We need a contact that pierces two insulated aluminium cores and carries current between them: 25 A steady, 575 A for one second. It is moulded into a glass-filled nylon jaw.

From the bolt axis and jaw face, with z toward the cores, the main is at y=12 (conductor 4.7 to 12 mm) and the tap at y=−12.5 (3.8 to 6 mm). Insulation is 1.2 to 1.8 mm thick. The jaw's back stop, at y=5.7, holds thick main cores further out, the thickest at about y=13.5.

The blade takes 4.5 kN, half at each core; keep the mean pressure on the nylon under 70 MPa. A steel washer lies at z=−11.5, and 2.5 mm of plastic must separate them. The opposing jaw's face can come within 8 mm, so teeth may use half of that. Between the cores, z=4.8 is the limit.

It works outdoors, damp included. Quantity: 1,000,000 a year.

A million flat contacts a year suit a blanking die. Spring-temper C260 brass, 2.5 mm thick, is hard enough for teeth; tin lets it meet aluminium.

Each core gets two teeth, with points about 2.5 mm apart on the main and 2.1 on the tap. They straddle the conductor, which centres itself in the V and ends the bite. Main cores over about 12.5 mm across the insulation can't centre, because the back stop holds them out. On the thickest, both points land on the bolt side of the conductor's middle, and the inner one bites about 0.7 mm less; test contact on that core first. Points stand at z=3 and 3.6, so opposing ones stay 2.0 and 0.8 mm apart at full closure, yet reach the thinnest conductors.

The back is deepest in the middle, at z=−8.3, which leaves 3.2 mm to the washer. The bridge therefore rises to z=4.6 for depth. The bridge's narrowest section, beside the main teeth, is about 7.4 × 2.5 = 18.6 mm²: 1.3 A/mm² steady.

The back's 31 × 2.5 = 77 mm² spreads 4.5 kN at 58 MPa. Nylon flows through a 3 mm hole and keys the blade. No punch needs a corner tighter than R0.5.

The model, in FreeCAD:

```python
"""Upper blade."""

from math import radians, sin, tan

import FreeCAD as App
import Part
from FreeCAD import Vector

MAIN_Y, TAP_Y = 12, -12.5  # cable axes, from the bolt
BLADE_T = 2.5
UPPER_BLADE = (4.6, (8.3, 5.6, 3), 2.6)  # top of the bridge; depths of the back's middle, shoulders and ends; of the key hole
BRIDGE_L, BACK_L, SHOULDER_Y, BLADE_R = 4, 6, 11.5, 2
TOOTH_H, HAUNCH, TOOTH_LAND, TOOTH_R = 3.2, 2.5, 0.4, 0.5  # the bridge joins the teeth under the cables' insulation
FLANK_ANGLE, GULLET_ANGLE = 28, 18
MAIN_TEETH = (MAIN_Y, 2.8, 3)  # place, pitch and height, for conductors of 4.7 to 12
TAP_TEETH = (TAP_Y, 2.4, 3.6)  # for conductors of 3.8 to 6
KEY_D = 3  # the nylon runs through this hole


def lean(height, angle):
    return height * tan(radians(angle))


def teeth(y, pitch, tip):
    """Corners (y, z, radius) of a pair of teeth before its gullet is cut, from the bridge outward."""
    top = (pitch + TOOTH_LAND) / 2
    return [(y - top - lean(HAUNCH, FLANK_ANGLE), tip - HAUNCH, BLADE_R), (y - top, tip, TOOTH_R),
            (y + top, tip, TOOTH_R), (y + top + lean(TOOTH_H, FLANK_ANGLE), tip - TOOTH_H, BLADE_R)]


def gullet(y, pitch, tip):
    """The V between two teeth. They straddle the conductor, which wedges in it: that centres it and ends the bite.
    Thick main cores rest on the jaw's back stop instead, and lie further out than the V."""
    depth = (pitch - TOOTH_LAND) / 2 / lean(1, GULLET_ANGLE)
    half = lean(depth + TOOTH_H, GULLET_ANGLE)
    return [(y, tip - depth, TOOTH_R), (y + half, tip + TOOTH_H, BLADE_T / 2), (y - half, tip + TOOTH_H, BLADE_T / 2)]


def blade_outline(bridge, depths):
    def half(y, pitch, tip):
        row = teeth(abs(y), pitch, tip)
        back = [(at, -depth, BLADE_R) for at, depth in zip((BACK_L / 2, SHOULDER_Y, row[-1][0]), depths)]
        return [(BRIDGE_L / 2, bridge, BLADE_R), *row, *back[::-1]]
    return half(*MAIN_TEETH)[::-1] + [(-y, z, radius) for y, z, radius in half(*TAP_TEETH)]


def rounded(corners):
    """Plate of the blade's thickness, with its corners (y, z, radius) rounded."""
    points = [Vector(-BLADE_T / 2, y, z) for y, z, _ in corners]
    arcs = []
    for i, corner in enumerate(points):
        radius = corners[i][2]
        before = (points[i - 1] - corner).normalize()
        after = (points[(i + 1) % len(points)] - corner).normalize()
        inward = (before + after).normalize()
        angle = before.getAngle(after) / 2
        reach = radius / tan(angle)
        arcs.append((corner + before * reach,
                     corner + inward * (radius / sin(angle) - radius),
                     corner + after * reach))
    edges = []
    for i, arc in enumerate(arcs):
        edges.append(Part.LineSegment(arcs[i - 1][2], arc[0]).toShape())
        edges.append(Part.Arc(*arc).toShape())
    return Part.Face(Part.Wire(edges)).extrude(Vector(BLADE_T, 0, 0))


bridge, depths, key_depth = UPPER_BLADE

blade = rounded(blade_outline(bridge, depths))
for row in (MAIN_TEETH, TAP_TEETH):
    blade = blade.cut(rounded(gullet(*row)))
blade = blade.cut(Part.makeCylinder(KEY_D / 2, BLADE_T, Vector(-BLADE_T / 2, 0, -key_depth), Vector(1, 0, 0)))

result = blade
Part.show(result)
```
